At each end of a robot's sweeping head, air leaks in under the steel end wall and weakens the suction on litter; this part closes that gap. Measured from the floor under the roller's axis, both end walls stop 10 mm up. The gap under each is 82 mm long, between the rubber blades that hang at the head's front and rear. At the drive end a bearing housing of 28 mm diameter comes through the wall, centred 35 mm up, and the roller turns 3 mm from the wall's inner face. At the other end the part sits on a removable door, inside a slot 74 mm wide. The head rides on wheels and can be set 2 mm lower as the roller wears. For this, the wall at the drive end and the door each have two M5 threaded holes right through: one 35 mm ahead of the axis and 16 mm up, one 35 mm behind it and 18 mm up. The part rubs on wet, gritty floor. 4,000 a year, the same piece at both ends.

Something soft has to reach the floor and still pass between wall and roller. I use a flat strip of 2 mm NBR, cut on a steel-rule die. It leaves 1 mm to the roller at the drive end. When the head is set 2 mm lower, the 10 mm that hang free would bow about 5 mm sideways, and inward that is into the roller. So both strips must then be trimmed to hang 8 mm below the steel.

The strip is 20 mm high. Half of it is glued to the steel and half hangs down to the floor. The glue stops 6 mm short of the upper part's ends, so that none runs into the threads for the wheels. Its top edge stays 1 mm below the bearing housing, whose underside is 21 mm up.

Its upper part is 72 mm long, so it enters the door's slot with 1 mm to spare at each end and comes away with the door. But the gap is 82 mm long, and at 72 mm all the way down the strip would leave 5 mm of it open at each end. So the lowest 9 mm of the strip are 80 mm long, which leaves 1 mm to each blade; they pass 1 mm under the wall, so the slot does not limit them. The outer corners are rounded by 2 mm, and the two inner ones by 1 mm, so that the rubber does not tear there. With no holes and no handed features, one die serves both ends.

The part in build123d (millimetres):

```python
"""Side seal. It closes the sweep hood's end down to the floor.

It is drawn lying flat: y is the height above the floor, and x = 0 is under the roller's axis.
"""

import math
from build123d import *

SHEET = 2


def outline(points):
    """A face from corners (u, v) or (u, v, radius)."""
    wire = Wire.make_polygon([(p[0], p[1], 0) for p in points])
    face = Face(wire)
    for p in points:
        if len(p) > 2:
            face = face.fillet_2d(p[2], [min(face.vertices(), key=lambda v: math.dist((v.X, v.Y), p[:2]))])
    return face


def flat(shape, plane, t=SHEET):
    """Starts a sheet piece: its flat middle, from a face or from corners."""
    face = outline(shape) if isinstance(shape, list) else shape
    extrude(plane * face, amount=t, dir=plane.z_dir)


def symmetric(half):
    """An outline from its corners on one side."""
    return [*half, *((-u, *rest) for u, *rest in half[::-1])]


SIDE_SEAL = (72, 20)
SEAL_FOOT = (80, 9)  # it passes under the end wall and reaches almost to the blades

with BuildPart() as seal:
    (length, top), (foot, step) = SIDE_SEAL, SEAL_FOOT
    flat(symmetric([(foot / 2, 0, 2), (foot / 2, step, 2), (length / 2, step, 1), (length / 2, top, 2)]), Plane.XY)

result = seal.part
```
